This part carries the right coarse focus knob of a microscope, runs on a fixed bearing and passes the knob's torque to a steel tube on the axis. Positions in mm, outward from the stand's middle:

- Bearing: a brass journal of 15.96, from 62 to 69, then a 14 mm thread up to 72.
- Tube: 6.17 across, running through to 86, with a flat 2.7 from the axis between 73 and 79.
- Knob: a plastic shell. Its three bosses, 120° apart on a radius of 15, bear at 68.5 and take M2.5 screws that reach in to 65.2. Its open end, to be closed, starts at 65.5 and is at least 56.5 wide inside. The bosses leave 23 free between them.
- A fixed collar ends at 64.4.

Somebody will force the knob with 2 N m. The hub must come off the tube for service. Plan for 3,000 a year.

A flange for the knob and a boss for the tube make this a turned part. Aluminium 6061 is light and takes threads; anodising gives the bore a hard surface to run on brass.

The flange is 56 mm across and 3.5 mm thick. It closes the knob's open end with about 0.3 mm of play and has three M2.5 threads on the 15 mm radius. At 2 N m each screw carries 2,000 / (3 × 15) = 44 N.

The 16 mm bore runs on the journal with 0.04 mm of play. It is 7.3 mm deep, so its floor stays 0.3 mm off the end of the fixed thread. From there a 6.2 mm bore holds the tube over 7.7 mm.

An M4 set screw at 76 mm presses on the middle of the tube's flat. The boss is 21 mm across, which gives that screw about 7 mm of wall and still passes between the knob's bosses.

The part in FreeCAD (millimetres):

```python
"""Knob hub. z runs outward from the inner face of the flange, which lies 65 mm from the stand's middle."""

from math import cos, radians, sin
import FreeCAD as App
import Part
from FreeCAD import Vector

X = Vector(1, 0, 0)
Z = Vector(0, 0, 1)


def polar(r, angle, z=0):
    return Vector(r * cos(radians(angle)), r * sin(radians(angle)), z)


DRUM_T = 3.5
KNOB_SCREWS = [polar(15, a, -1) for a in (60, 180, 300)]
ease = 0.3

# Outside and inside of the turned piece as (r, z), with the edges broken
outside = [
    (28 - ease, 0), (28, ease),
    (28, DRUM_T - ease), (28 - ease, DRUM_T),
    (10.5, DRUM_T),
    (10.5, 15 - ease), (10.5 - ease, 15),
]
inside = [
    (8 + ease, 0), (8, ease),
    (8, 7.3),
    (3.1, 7.3),
    (3.1, 15),
]
points = [Vector(r, 0, z) for r, z in outside + inside[::-1]]
profile = Part.Face(Part.makePolygon(points + points[:1]))
piece = profile.revolve(Vector(0, 0, 0), Z, 360)

# M2.5 through the drum flange, M4 from the side into the bore
drills = [Part.makeCylinder(2.5 / 2, DRUM_T + 2, p, Z) for p in KNOB_SCREWS]
drills.append(Part.makeCylinder(4 / 2, 12, Vector(0, 0, 11), X))

result = piece.cut(drills)
Part.show(result)
```
